We need a mount for an angle sensor on the end of a fixed steel axle, 30,000 a year. Measure from the axle's end face, outward. The sensor board is round, 18 mm across and 1.2 mm thick. Its outer face must stand 2.8 mm short of a small magnet that turns with its face at 7 mm.

The axle has a centre hole 7 mm across and 7 mm deep, and two M2 tapped holes 6.2 mm either side of the axis. M2 x 8 screws come through the board. At 90 degrees to them a 2 mm lead arrives in a groove, its centre 8.2 mm from the axis, and splits into four cores that are soldered to the board.

A bearing with a 20 mm bore has to slide over the finished assembly. The sensor's centring sets the angle error, so keep it within a few hundredths.

The stack-up gives the thickness: 7 - 2.8 - 1.2 = 3 mm. The disc is 18 mm across, like the board, and so passes the 20 mm bearing bore with 1 mm to spare all round.

A pin 6.97 mm across and 6 mm long centres it in the axle's hole with 0.015 mm of play a side. The two 2.2 mm screw holes therefore only clamp and set the angle. The screws reach 3.8 mm into the axle.

The disc doesn't centre the board, which lies on its flat face: in 2.2 mm holes on M2 screws the board could sit (2.2 - 2) / 2 = 0.1 mm off the axis, and miss the few hundredths. So the sensor is set under a camera to within 0.03 mm of the axis, with the axle held by its bearing seat, and is held there while the screws are tightened. The board's designer is asked to open its two holes to 2.4 mm, which leaves (2.4 - 2) / 2 = 0.2 mm each way for the setting. Even that far off, the board's edge clears the bearing bore by 0.8 mm.

It is turned from 6061 aluminium bar, which gives pin and disc one axis. Aluminium also leaves the magnet's field alone, where steel would draw it away from the sensor. A notch 8.4 mm wide, starting 4.8 mm from the axis, lets the lead up and gives its four cores room to spread.

The model, in build123d:

```python
"""Encoder disc. Its pin centres it; the board's two screws pass through it into the axle, and clock its notch to the lead's groove.

The board is centred under a camera before they are tightened.
"""

from types import SimpleNamespace as Sizes
from build123d import *

M2 = Sizes(d=2, pitch=0.4, drill=1.6, clear=2.2, thread=4.5, depth=6)
DISC = Sizes(r=9, t=3, pin_d=7, pin_l=6, play=0.015, screw_r=6.2, notch_w=8.4, notch_x=4.8, notch_r=2)  # disc and board pass through the front bearing


def outline(points, plane=Plane.XZ):
    """A closed outline; a third number rounds that corner."""
    with BuildSketch(plane) as sketch:
        Polygon(*[p[:2] for p in points], align=None)
        for u, v, radius in (p for p in points if len(p) == 3):
            fillet(sketch.vertices().sort_by_distance((u, v, 0))[0], radius)
    return sketch.sketch


def disc_profile():
    pin = DISC.pin_d / 2 - DISC.play
    return [(pin - 0.4, -DISC.pin_l), (pin, 1 - DISC.pin_l), (pin, 0), (DISC.r - 0.3, 0), (DISC.r, 0.3), (DISC.r, DISC.t)]


with BuildPart() as part:
    revolve(outline([(0, -DISC.pin_l), *disc_profile(), (0, DISC.t)]), Axis.Z)
    with BuildSketch():
        with Locations((DISC.notch_x + DISC.r / 2, 0)):
            RectangleRounded(DISC.r, DISC.notch_w, DISC.notch_r)
        with PolarLocations(DISC.screw_r, 2, 90):
            Circle(M2.clear / 2)
    extrude(amount=DISC.t, mode=Mode.SUBTRACT)

result = part.part
```
